An infrared lamp hangs under a flat steel box and lights the way for a driving camera. Its holder has to let the crew set the beam by hand, from straight down to straight ahead, and clamp it there.

- Lamp: 0.19 kg, 66 mm across. It is 68 mm wide over its two pivot bosses, each with an M5 thread on the pivot's axis.
- In that range of tilt, no part of the lamp comes higher than 39 mm above the pivot.
- Two M4 threads in the box's underside, 32 mm apart across the beam, take the holder. The screw heads stand 2.2 mm high.
- The lamp should hang close to the box, with its pivot no more than 60 mm below.
- Jolts of 3 g, rain and mud.
- 150 needed each year.

A fork that grips the lamp between two ears lets the pivot screws do the clamping as well. I laser-cut a 20 mm wide strip of 2 mm aluminium 5052 and bend it twice. This alloy bends without cracking and can stay bare in the rain.

The fork is 68 mm wide inside, to fit over the lamp's bosses. The ears are thin enough to be drawn against the bosses when the M5 screws are tightened, and that friction holds the tilt. The pivot holes are 5.5 mm.

The pivot lies 46 mm below the box. The fork's own base takes 2 mm and the screw heads 2.2 mm, so the lamp's highest point passes them with about 3 mm to spare.

At 3 g the lamp pulls with only 5.6 N. Sideways, that bends the two ears by about 9 MPa. Their ends are rounded to 8 mm, and two 4.5 mm holes in the base take the M4 screws.

CAD program (CadQuery, mm):

```python
"""Lamp bracket. y = 0 is the box's underside, and y runs down from it; BOX_Z and LAMP_Z are heights above the ground."""

import cadquery as cq

SIDES = (1, -1)
CLEAR = {3: 3.4, 4: 4.5, 5: 5.5, 6: 6.6, 8: 9, 10: 11}  # ISO 273 medium
SHEET = 2
BOX_Z = 1100
LAMP_Z = 1054
BRACKET_W, BRACKET_STRIP, BRACKET_SCREW_X = 68, 20, 16

BRACKET_DROP = BOX_Z - LAMP_Z
BRACKET_H = BRACKET_DROP + BRACKET_STRIP / 2

inside = (
    cq.Workplane("XY", origin=(0, SHEET, 0))
    .box(BRACKET_W, BRACKET_H, BRACKET_STRIP, centered=(True, False, True))
    .edges("|Z and <Y")
    .fillet(SHEET)
)
lamp_hole = (
    cq.Workplane("YZ")
    .center(BRACKET_DROP, 0)
    .circle(CLEAR[5] / 2)
    .extrude(BRACKET_W, both=True)
)
screw_holes = (
    cq.Workplane("XZ")
    .pushPoints([(s * BRACKET_SCREW_X, 0) for s in SIDES])
    .circle(CLEAR[4] / 2)
    .extrude(-2 * SHEET)
)

result = (
    cq.Workplane("XY")
    .box(BRACKET_W + 2 * SHEET, BRACKET_H, BRACKET_STRIP, centered=(True, False, True))
    .edges("|Z and <Y")
    .fillet(2 * SHEET)
    .cut(inside)
    .edges("|X and >Y")
    .fillet(8)
    .cut(lamp_hole)
    .cut(screw_holes)
)
```
